We want a removable cover over the sensors on a patrol robot's front. Distances run forward from the body's front face, outward from the centre line, and down from the deck's underside.

It goes over a frame 420 mm wide, with M4 threads in its sides at 51 forward, 28 and 130 down. The deck above reaches 68 forward and 212 out.

- Depth camera: round-ended front, 249 x 35, centred 138 down, face at 68 forward.
- Marker lamps: lenses 19.4 x 45.4, 155 out, 52 down; M3 screws 180 out, 18 above and below the lens's centre.
- Ultrasonic probes, M20: 165 out, 118 down.
- Cable bundles: from below, 29 forward, 184 out, in grommets for 30 mm holes. They go on up through the deck; the thickest cable is 8 mm.

A scanner's hood lies 235 down, and the cables come forward beside it, 248 down. Splashing water must stay out. 50 a year.

Everything looks forward through one face, so the nose is a shallow box folded from one 2 mm sheet of 5052. Its front stands 68 forward, level with the camera's window. The sides are 425 apart outside and 421 inside. At 420 inside there would be no room for paint over the 420 frame; the extra 1 mm lets the nose slide on, and puts each side 0.5 mm past the deck's edge. Four M4 screws through the sides hold it.

The underside is folded in against splashes. At the width of its bend it would end 2 mm short of each side, so behind the bend it is 1.5 mm wider at each side. The 0.5 mm seams that remain, and the lower front corners, which the bends leave open by about 4 mm, are welded shut before coating. The gaps to the deck and the body, 0.5 to 1.5 mm, and the 0.5 mm round the camera are filled with sealant when the nose is fitted. It slopes from 175 down at the front to 195 at the back, which leaves 40 mm above the scanner's hood and 53 above the middle of the cables. Two 30 mm holes in it take the grommets. If these holes were closed, the cables would keep the nose from coming off. So each has a slot 10 mm wide to the back edge, through which the cables slip out once the grommet is pushed from its hole; tape closes the slot from below.

The camera's slot is 250 x 36, and the lamp openings are 20 x 46, so each lens has a few tenths of room. Probe holes are 20.3. They stay 33 mm from the camera's slot. All openings are cut by laser before folding, and the nose is then powder coated.

The part in CadQuery (millimetres):

```python
"""Nose. x runs rearward, with the body's front face at -597; z runs up, with the deck's underside at 650.
The welds that close the underside's seams and the lower front corners are not drawn."""

import cadquery as cq

RIM_TOP = 652
T, BEND_R = 2, 2  # every body panel: thickness and inside radius
SET = T + BEND_R  # from a folded corner to the start of its bend
SEAM = 0.5  # between the underside and each side, welded shut
BOW_X = -597
NOSE_X, NOSE_Y, NOSE_CHIN, NOSE_HEEL = -665, 212.5, 475, 455  # 421 inside, to slide over the painted 420 frame
PROBE_HOLE = 20.3
NOSE_PROBE = (165, 532)
WINDOW_W = 250
WINDOW_H = 36
WINDOW_Z = 512
MARKER_Y, MARKER_Z, MARKER_W, MARKER_H, MARKER_BOLT_Y, MARKER_BOLT_DZ = 155, 598, 20, 46, 180, 18
NOSE_BOLTS = [(-648, 622), (-648, 520)]
RISER_HOLE = 30
CHIN_HOLE_X = -626
CHIN_HOLE_Y = 184
CHIN_SLOT_W = 10  # the cables, up to 8 mm thick, slip out through it
CLEARANCE = {3: 3.4, 4: 4.5, 5: 5.5, 6: 6.6, 8: 9}
SIDES = (-1, 1)


def corner(x, y, z):
    """Selects the edge whose middle is at this point."""
    return cq.selectors.NearestToPointSelector((x, y, z))


CHIN_FROM, CHIN_TO = cq.Vector(NOSE_X, 0, NOSE_CHIN), cq.Vector(BOW_X - 1.5, 0, NOSE_HEEL)
chin_length = (CHIN_TO - CHIN_FROM).Length
along = (CHIN_TO - CHIN_FROM).normalized()
inward = cq.Vector(-along.z, 0, along.x)
underside = cq.Plane(origin=CHIN_FROM, xDir=along, normal=inward * -1)

top, back = RIM_TOP - T - 0.5, BOW_X - 0.5

# front and underside, folded at the chin
chin_inside = NOSE_CHIN + T * (1 + along.z) / along.x
heel_inside = CHIN_TO + inward * T
part = (
    cq.Workplane("XZ")
    .polyline([
        (NOSE_X, top),
        (NOSE_X, NOSE_CHIN),
        (CHIN_TO.x, CHIN_TO.z),
        (heel_inside.x, heel_inside.z),
        (NOSE_X + T, chin_inside),
        (NOSE_X + T, top),
    ])
    .close()
    .extrude(NOSE_Y - SET, both=True)
    .edges(corner(NOSE_X, 0, NOSE_CHIN)).fillet(BEND_R + T)
    .edges(corner(NOSE_X + T, 0, chin_inside)).fillet(BEND_R)
)

# behind its bend the underside reaches out to the sides
part = part.union(
    cq.Workplane(underside)
    .center(SET + 1, 0)
    .rect(chin_length - SET - 1, 2 * (NOSE_Y - T - SEAM), centered=(False, True))
    .extrude(-T)
)

# sides, folded back from the front
side_bottom = NOSE_CHIN + SET
side_middle = (side_bottom + top) / 2
side = (
    cq.Workplane("XY", origin=(0, 0, side_bottom))
    .polyline([
        (NOSE_X, NOSE_Y - SET - 1),
        (NOSE_X, NOSE_Y),
        (back, NOSE_Y),
        (back, NOSE_Y - T),
        (NOSE_X + T, NOSE_Y - T),
        (NOSE_X + T, NOSE_Y - SET - 1),
    ])
    .close()
    .extrude(top - side_bottom)
    .edges(corner(NOSE_X, NOSE_Y, side_middle)).fillet(BEND_R + T)
    .edges(corner(NOSE_X + T, NOSE_Y - T, side_middle)).fillet(BEND_R)
)
cheek = (
    cq.Workplane("XZ", origin=(0, NOSE_Y, 0))
    .polyline([
        (NOSE_X + SET + 1, NOSE_CHIN + SET),
        (NOSE_X + SET + 1, NOSE_CHIN),
        (back, NOSE_HEEL),
        (back, NOSE_CHIN + SET),
    ])
    .close()
    .extrude(T)
)
side = side.union(cheek)
part = part.union(side).union(side.mirror("XZ"))

part = part.cut(
    cq.Workplane(underside)
    .pushPoints([((CHIN_HOLE_X - NOSE_X) / along.x, s * CHIN_HOLE_Y) for s in SIDES])
    .circle(RISER_HOLE / 2)
    .extrude(-3 * T)
)
# slots from these holes to the back edge
part = part.cut(
    cq.Workplane("XY", origin=(0, 0, NOSE_HEEL - T))
    .pushPoints([(CHIN_HOLE_X, s * CHIN_HOLE_Y) for s in SIDES])
    .rect(BOW_X - CHIN_HOLE_X, CHIN_SLOT_W, centered=(False, True))
    .extrude(NOSE_CHIN - NOSE_HEEL)
)

front = cq.Workplane("YZ", origin=(NOSE_X, 0, 0))
marker = cq.Sketch().rect(MARKER_W, MARKER_H).vertices().fillet(4)
part = (
    part
    .cut(front.pushPoints([(0, WINDOW_Z)]).slot2D(WINDOW_W, WINDOW_H).extrude(T))
    .cut(front.pushPoints([(s * MARKER_Y, MARKER_Z) for s in SIDES]).placeSketch(marker).extrude(T))
    .cut(front.pushPoints([(s * NOSE_PROBE[0], NOSE_PROBE[1]) for s in SIDES]).circle(PROBE_HOLE / 2).extrude(3 * T))
    .cut(
        front
        .pushPoints([(s * MARKER_BOLT_Y, MARKER_Z + i * MARKER_BOLT_DZ) for s in SIDES for i in SIDES])
        .circle(CLEARANCE[3] / 2)
        .extrude(3 * T)
    )
    .cut(cq.Workplane("XZ").pushPoints(NOSE_BOLTS).circle(CLEARANCE[4] / 2).extrude(NOSE_Y + T, both=True))
)

result = part
```
